We want one claw that fits both hind legs of a toy dinosaur. As a car, its sole stands upright against the leg; a child can tip it 80° forward until it is nearly flat.

Take the hinge axis and the claw's middle as datum, with the sole upright.
- The leg ends in a tongue 15.6 mm wide, with an 8 mm boss round the hinge. Seen from the claw, the tongue leaves the hinge rearward and 41° downward, and swings on to 31° past straight down as the claw tips.
- The pin is 3.2 mm, 19.4 mm long, with a 4 mm countersunk head at each end; one is melted on in place. It must turn with the claw, because friction in the leg acts on the pin.
- The body's side is 12.8 mm from the middle, and the front leg is 21 mm ahead of the hinge.

Expect 10 N at the toe. 400,000 a year.

Being symmetric about its middle, one mould serves both legs. The material is ABS in the toy's accent colour.

The tongue swings from rearward to past straight down, so the claw is a shell that opens downward and to the rear. A slide forms this hollow. It is 16.2 mm wide at the hinge, 0.3 mm clear of the tongue on each side, and narrows upward to let the slide out. The sole and the toes' sides are left about 1.5 mm thick.

Each cheek grips the pin in a 3.17 mm hole, slightly tight, so that pin and claw turn together. A countersink opens to 4 mm at 9.7 mm from the middle and takes the head, so nothing sharp stands out.

The middle toe's tip is 19.2 mm from the hinge and passes the front leg with nearly 2 mm to spare. Over the discs and ridges the claw is 11.7 mm wide on each side, inside the body's 12.8. The toes are stepped in three layers, which gives them depth.

The part in build123d (millimetres):

```python
"""Rear claw. About its hinge, with the sole upright."""

import math
from build123d import *

DRAFT = 1.0
GRIP = 0.06  # interference of a press fit
ANKLE_PIN_D = 3.2
ANKLE_HEAD_D = 4.0
ANKLE_HALF = 9.7
ARC = "arc"


def side(u, v, h):
    return Vector(h, u, v)


def plan(u, v, h):
    return Vector(u, v, h)


def oblong(u0, u1, v0, v1, radius=0):
    return [(u, v, radius) for u, v in ((u0, v0), (u1, v0), (u1, v1), (u0, v1))]


def arc_centre(a, m, b):
    p, q = m - a, b - a
    n = p.cross(q)
    return a + (n.cross(p) * q.dot(q) + q.cross(n) * p.dot(p)) / (2 * n.dot(n)), n.normalized()


def stretches(outline, inset=0.0):
    """The lines and arcs of an outline as [start, point on the arc or None], moved inward by inset."""
    out, flat = [], [Vector(p[0], p[1]) for p in outline]
    for k, p in enumerate(outline):
        if p[2:] == (ARC,):
            out[-1][1] = flat[k]
        elif p[2:] and p[2]:
            back, on = (flat[k - 1] - flat[k]).normalized(), (flat[(k + 1) % len(flat)] - flat[k]).normalized()
            half, radius = math.acos(back.dot(on)) / 2, p[2]
            out.append([flat[k] + back * radius / math.tan(half), flat[k] + (back + on).normalized() * radius * (1 / math.sin(half) - 1)])
            out.append([flat[k] + on * radius / math.tan(half), None])
        else:
            out.append([flat[k], None])
    if not inset:
        return out
    up = Vector(0, 0, math.copysign(1, sum(a.cross(b).Z for a, b in zip(flat, flat[1:] + flat[:1]))))
    normals = []
    for (a, m), (b, _) in zip(out, out[1:] + out[:1]):
        centre, axis = arc_centre(a, m, b) if m is not None else (None, None)
        normals.append([up.cross(b - a if m is None else axis.cross(p - centre)).normalized() for p in (a, a if m is None else m, b)])
    return [[a + (normals[k - 1][2] + normals[k][0]) * inset / (1 + normals[k - 1][2].dot(normals[k][0])),
             None if m is None else m + normals[k][1] * inset] for k, (a, m) in enumerate(out)]


def level(view, outline, h, inset=0.0):
    """An outline laid in a view at height h, which may be a function of u and v."""
    spot = lambda p: None if p is None else view(p.X, p.Y, h(p.X, p.Y) if callable(h) else h)
    ring = [(spot(a), spot(m)) for a, m in stretches(outline, inset)]
    return [(a, m, b) for (a, m), (b, _) in zip(ring, ring[1:] + ring[:1])]


def edge(a, m, b):
    return Edge.make_line(a, b) if m is None else Edge.make_three_point_arc(a, m, b)


def poles(a, m, b):
    """A line or arc as three weighted poles."""
    if m is None:
        return [a, (a + b) / 2, b], [1, 1, 1]
    centre, middle = arc_centre(a, m, b)[0], (a + b) / 2
    weight = (middle - centre).length / (a - centre).length
    return [a, centre + (middle - centre) / weight ** 2, b], [1, weight, 1]


def band(low, high):
    """The face between two stretches: a plane, cylinder or cone wherever it can be one."""
    (a, m, b), (c, n, d) = low, high
    if m is None and n is None and abs((b - a).cross(c - a).normalized().dot(d - a)) < 1e-7:
        return Face(Wire.make_polygon([a, b, d, c]))
    if m is not None and n is not None:
        (centre, axis), (other, _) = arc_centre(a, m, b), arc_centre(c, n, d)
        if ((c - a) - (d - b)).length + ((c - a) - (n - m)).length < 1e-7:
            return Face.extrude(edge(a, m, b), c - a)
        if (other - centre).cross(axis).length + abs((a - centre).cross(axis).dot(c - centre)) + abs((b - centre).cross(axis).dot(d - centre)) < 1e-6:
            turn = math.degrees(math.atan2((a - centre).cross(b - centre).dot(axis), (a - centre).dot(b - centre))) % 360
            return Face.revolve(Edge.make_line(a, c), turn, Axis(centre, axis))
    return Face.make_surface_from_curves(edge(*low), edge(*high))


def lofted(*levels, blend=()):
    """A solid through levels. A level whose index is in blend is the corner that a round cuts off between its neighbours."""
    faces, k = [Face(Wire([edge(*s) for s in end])) for end in (levels[0], levels[-1])], 0
    while k < len(levels) - 1:
        if k + 1 in blend:
            for three in zip(*levels[k:k + 3]):
                points, weights = zip(*(poles(*s) for s in three))
                faces.append(Face.make_bezier_surface(list(points), list(weights)))
        else:
            faces += [band(*pair) for pair in zip(levels[k], levels[k + 1])]
        k += 2 if k + 1 in blend else 1
    return Solid(Shell(faces))


def pad(view, outline, h0, h1, draft=DRAFT, bevel=0.0, inset=0.0):
    """An outline drawn from h0 to h1, narrowing by the draft, with a bevel at h1."""
    knee = h1 - math.copysign(bevel, h1 - h0)
    lean = inset + abs(knee - h0) * math.tan(math.radians(draft))
    return lofted(level(view, outline, h0, inset), level(view, outline, knee, lean), *([level(view, outline, h1, lean + bevel)] if bevel else []))


def turning(view, at, profile):
    """A round feature at (u, v) from its (diameter, h) steps."""
    origin, axis = view(*at, 0), view(0, 0, 1)
    corners = [(0, profile[0][1]), *profile, (0, profile[-1][1])]
    return Solid.revolve(Face(Wire.make_polygon([view(at[0] + d / 2, at[1], h) for d, h in corners])), 360, Axis(origin, axis))


def post(view, at, d, h0, h1, draft=DRAFT, bevel=0.0):
    """A round boss, peg or hole of diameter d at h0, narrowing by the draft toward h1."""
    knee = h1 - math.copysign(bevel, h1 - h0)
    tip = d - 2 * abs(knee - h0) * math.tan(math.radians(draft))
    return turning(view, at, [(d, h0), (tip, knee), *([(tip - 2 * bevel, h1)] if bevel else [])])


def join(*solids):
    add(list(solids))


def cut(*solids):
    add(list(solids), mode=Mode.SUBTRACT)


def paired(*solids):
    """Features of the left side, and their mirror images."""
    return [*solids, *(s.mirror(Plane.YZ) for s in solids)]


def rear_claw_room():
    """The hollow of a rear claw, which opens downward."""
    return lofted(level(plan, oblong(-8.3, 8.3, -5.3, 15.2), -13), level(plan, oblong(-8.2, 8.2, -5.2, 14.8), -7.8),
                  level(plan, oblong(-8.1, 8.1, -5.1, 4.2), 2.6), level(plan, oblong(-7.9, 7.9, -4.9, -1.8), 11.8)) + lofted(
        level(plan, oblong(-3.1, 3.1, -4.9, 7), -1), level(plan, oblong(-3.05, 3.05, -4.85, 6.4), 2.6), level(plan, oblong(-2.95, 2.95, -4.75, 3.4), 9.6), level(plan, oblong(-2.7, 2.7, -4.65, -0.4), 14.8))


toes = [(-6.7, -8), (-6.7, 15.2), (-0.6, 13.6), (6.3, 3), (10, -2), (3, -9.6)]
middle_toe = [(-6.75, -7.8), (-6.75, 18), (0.8, 15.8), (4.8, 10, ARC), (8, 2.4), (6, -2)]
cuff = [(-6.8, -8.1), (-6.8, 2.6), (-3.4, 1.8), (-1.6, -1.7), (5.4, -1.6), (6.4, 2.6), (8.6, 1.6), (12.6, -4.6), (3, -10.2)]
strap_plate = [(6.6, 1.4), (8.8, 2.4), (16.6, -6.6), (15.2, -7.8), (9, -3)]
half = [pad(side, toes, 0, 9.7, bevel=0.9), pad(side, middle_toe, 0, 4.4, bevel=0.8), pad(side, cuff, 0, 10.3, bevel=0.5),
        pad(side, strap_plate, 0, 6, bevel=0.3), post(side, (-0.1, -6.6), 9.4, 8.1, 11.2, bevel=0.5),
        pad(side, oblong(-0.8, 0.6, -10.2, -3), 10.8, 11.7, bevel=0.3), pad(side, [(-5.4, 13), (-1.6, 12), (3.6, 3.6), (-5.4, 5)], 9, 10.2, bevel=0.4)]
with BuildPart() as part:
    join(*paired(*half))
    cut(rear_claw_room(), *paired(turning(side, (0, 0), [(ANKLE_PIN_D - GRIP / 2, 7), (ANKLE_PIN_D - GRIP / 2, ANKLE_HALF - 0.4), (ANKLE_HEAD_D, ANKLE_HALF), (ANKLE_HEAD_D, 11)])))

result = part.part
```
